Beside the shoulder joint of a worn lifting frame, this part holds two gas springs that push a crosshead and so pull a rope over an idler to the joint, in mortar dust; 300 are needed a year. From the joint's axis, the springs lie 44 mm out and 12.5 mm to each side of the middle, their 19 × 66 mm tubes starting 30 mm along the arm, and the 37 mm wide crosshead travels out to 154 mm; the idler, 26.4 mm across with a 10 mm wide hub, turns on an 8 × 28 mm pin 32 mm out and 21 mm along. The joint offers a flat side 26 mm out with two M4 threads 36 mm along, 11 mm to each side of the middle, and less than 33 mm out only the stretch from 12 to 43 mm along is free; the rope pulls with up to 1.9 kN and loads the idler with 2.3 kN. A flat lid closes the outer side with two M3 screws on the middle line, 24 and 174 mm along, and a cable splitter is held on the far end by two more, 44 mm out and 10 mm to each side of the middle.

The springs push back on their seat while the rope pulls the idler toward them, so part of the force closes within the 5 mm of metal between the idler's pin and that seat. The rope's run to the joint is balanced by nothing in the box: its 1.9 kN goes through the foot, mostly pressing it onto the joint. Even if all of it lay across the two M4 screws, they would carry 1,900 / (2 × 8.8) = 108 MPa, which class 8.8 bears easily. Beyond the seat the box only guides and covers. That allows side walls of 1.9 mm (1.1 mm at four scallops on one side) and a floor of 1.4 mm in ordinary 6061-T6, milled from solid in one piece with the foot.

The idler's pin sits about 9 mm deep in each cheek: 2,300 / (2 × 8.9 × 8) = 16 MPa. The foot is 8.4 mm thick, of which the two sunk M4 heads leave 6.2 mm under them, and it is stepped to fill only the free stretch against the joint.

The box is 174 mm long and 48 mm wide, which leaves 16 mm beyond the crosshead at full travel. Its outer side is open, so the springs lift straight out once a lid is off, but only with the arm at its top stop, where they are at full length and no longer push. With the arm any lower the lid stays on, for crosshead and rope are then under up to 1.9 kN. The end wall is 7.8 mm thick and has two M3 threads through it for the cable splitter, and a third in its outer edge for one of the lid's two screws.

CAD program (FreeCAD, mm):

```python
"""Shoulder box."""

import math
import FreeCAD as App
import Part
from FreeCAD import Vector

X, Y, Z = Vector(1, 0, 0), Vector(0, 1, 0), Vector(0, 0, 1)
BOTH = (-1, 1)
PITCH = {2.5: 0.45, 3: 0.5, 4: 0.7, 5: 0.8, 6: 1, 8: 1.25, 10: 1.5, 12: 1.75}
CORE = {2.5: 2.05, 3: 2.5, 4: 3.3, 5: 4.2, 6: 5, 8: 6.8, 10: 8.5, 12: 10.2}
CLEAR = {2.5: 2.9, 3: 3.4, 4: 4.5, 5: 5.5, 6: 6.6, 8: 9}
SUNK_HEAD = 2.24  # ISO 10642: head over thread
END_PLAY = 0.1
TIGHT = 0.02
HUB_R = 26
TAIL_Y = (25, 46)
IDLER_AT = (32, 21)
IDLER_R = 12
IDLER_RIM = 13.2
IDLER_W = 5.4
IDLER_HUB = 7.5
NEEDLES = (8, 12, 10)  # drawn cup HK 0810, 3.9 kN static; it carries 2.3 kN
BOX_X, BOX_HALF, BOX_END, BOX_SCREW = (33, 54), 24, dict(lift=178, elbow=144), (36, 11)
SPRING_X = IDLER_AT[0] + IDLER_R
SPRING_SEAT = 30
SPRING_Z = 12.5
SPRING_D = 19
SPRING_ROD = 8
BOX_FLOOR = SPRING_X - SPRING_D / 2 - 0.1
LID_SEAM = 13
LID_SCREW_Y = 24
BOX_SCALLOPS = (52, 82, 112, 142)
SPRING = dict(lift=dict(newtons=760, stroke=40, tube=66, longest=112), elbow=dict(newtons=485, stroke=30, tube=56, longest=92))


def corners(points):
    """A polygon through (y, z) or (y, z, radius), its corners rounded."""
    spots, runs = [Vector(0, p[0], p[1]) for p in points], []
    for k, p in enumerate(points):
        here = spots[k]
        if len(p) < 3:
            runs.append((here, None, here))
            continue
        back = (spots[k - 1] - here).normalize()
        on = (spots[(k + 1) % len(spots)] - here).normalize()
        half = back.getAngle(on) / 2
        leg = p[2] / math.tan(half)
        middle = here + (back + on).normalize() * (p[2] / math.sin(half) - p[2])
        runs.append((here + back * leg, middle, here + on * leg))
    return chained(runs)


def chained(runs):
    edges = []
    for k, (start, middle, end) in enumerate(runs):
        if middle is not None:
            edges.append(Part.Arc(start, middle, end).toShape())
        following = runs[(k + 1) % len(runs)][0]
        if (following - end).Length > 1e-6:
            edges.append(Part.LineSegment(end, following).toShape())
    return Part.Wire(edges)


def oblong(u0, v0, u1, v1, r=0):
    return corners([(u, v, r) if r else (u, v) for u, v in ((u0, v0), (u1, v0), (u1, v1), (u0, v1))])


def slab(outline, low, high):
    """Extrudes an outline along x (drawn in y, z)."""
    return Part.Face(outline).extrude(X * (high - low)).translated(X * low)


def hole(at, out, d, depth, lead=0):
    """A hole whose mouth is at a point; out points out of the work."""
    drill = Part.makeCylinder(d / 2, depth, at, out * -1)
    if lead:
        drill = drill.fuse(Part.makeCone(d / 2 + lead, d / 2, lead, at, out * -1))
    return drill


def tapped(at, out, d, depth):
    """A blind thread, with its core hole two pitches deeper."""
    core = Part.makeCylinder(CORE[d] / 2, depth + 2 * PITCH[d], at, out * -1)
    return core.fuse(Part.makeCylinder(d / 2, depth, at, out * -1))


def countersunk(at, out, d, depth):
    return hole(at, out, CLEAR[d], depth, (SUNK_HEAD * d - CLEAR[d]) / 2)


def lid_screws(joint):
    return LID_SCREW_Y, BOX_END[joint] - 4


def box_outline(joint):
    end, low, high = BOX_END[joint], -BOX_HALF, BOX_HALF
    return corners([(4, low + 9, 4), (20, low, 10), (end - 7, low, 4), (end, low + 7, 4), (end, high - 7, 4), (end - 7, high, 4), (20, high, 10), (4, high - 9, 4)])


def box_inside(joint):
    """Two beds for the springs' tubes with the rope's way between them, the crosshead's room, the idler's slot and the screw holes"""
    end, mouth = BOX_END[joint], SPRING_SEAT + SPRING[joint]["tube"] + 0.2
    nose = (6.5, 13.5) if joint == "lift" else (LID_SEAM + 1, 18)  # of the lightening pockets
    near, far = [SPRING_Z + s * (SPRING_X - BOX_FLOOR) for s in BOTH]
    (x, y), rim, hub = IDLER_AT, IDLER_W / 2 + 0.4, NEEDLES[2] / 2 + END_PLAY
    cuts = [
        slab(oblong(mouth + 2.5, -far, end - 7.8, far, 2.4), BOX_FLOOR, BOX_X[1]),
        slab(oblong(SPRING_SEAT, 4 - far, mouth + 6, far - 4, 2.4), SPRING_X - 2.5, BOX_X[1]),
        slab(oblong(SPRING_SEAT, -8, y + IDLER_RIM + 3, 8), BOX_FLOOR, BOX_X[1]),
        slab(oblong(y - IDLER_RIM - 2, -rim, y + IDLER_RIM + 2, rim, 2.4), HUB_R, x + IDLER_RIM + 0.8),
        slab(oblong(y - IDLER_HUB - 2.5, -hub, y + IDLER_HUB + 2.5, hub, 2.4), HUB_R, x + IDLER_HUB + 0.5),
        slab(oblong(0, -rim, y, rim), HUB_R, x + 4),  # the rope comes in here
        hole(Vector(x, y, BOX_HALF), Z, NEEDLES[0] - TIGHT, 2 * BOX_HALF),
    ]
    for v in lid_screws(joint):
        cuts.append(tapped(Vector(BOX_X[1], v, 0), X, 3, 6))
    for s in BOTH:
        cuts.append(slab(oblong(SPRING_SEAT, s * near, mouth, s * far, 2.4), BOX_FLOOR, BOX_X[1]))
        cuts.append(slab(oblong(mouth - 1, s * (near + 4), mouth + 4, s * (far - 4)), SPRING_X - SPRING_ROD / 2 - 1, BOX_X[1]))
        cuts.append(countersunk(Vector(BOX_FLOOR, BOX_SCREW[0], s * BOX_SCREW[1]), X, 4, BOX_FLOOR - HUB_R))
        cuts.append(slab(corners([(nose[0], s * 6.5, 2.5), (26, s * 6.5, 2.5), (26, s * 21.5, 2.5), (20, s * 21.5, 5), (nose[0], s * nose[1], 2.5)]), x + 6.5, BOX_X[1]))
    return cuts


part = slab(box_outline("lift"), HUB_R, BOX_X[1])
cuts = [
    slab(oblong(TAIL_Y[1] - 3, -30, 200, 30), HUB_R, BOX_X[0]),
    slab(oblong(0, -30, 12, 30), HUB_R, BOX_X[0]),  # clears the lever with the arm raised
]
cuts += box_inside("lift")
for y in BOX_SCALLOPS:
    cuts.append(Part.makeCylinder(4, 0.8, Vector(BOX_X[0] + 1, y, BOX_HALF - 0.8)))
for s in BOTH:
    cuts.append(hole(Vector(SPRING_X, BOX_END["lift"], s * 10), Y, 3, 8))
for tool in cuts:
    part = part.cut(tool)

result = part.removeSplitter()
Part.show(result)
```
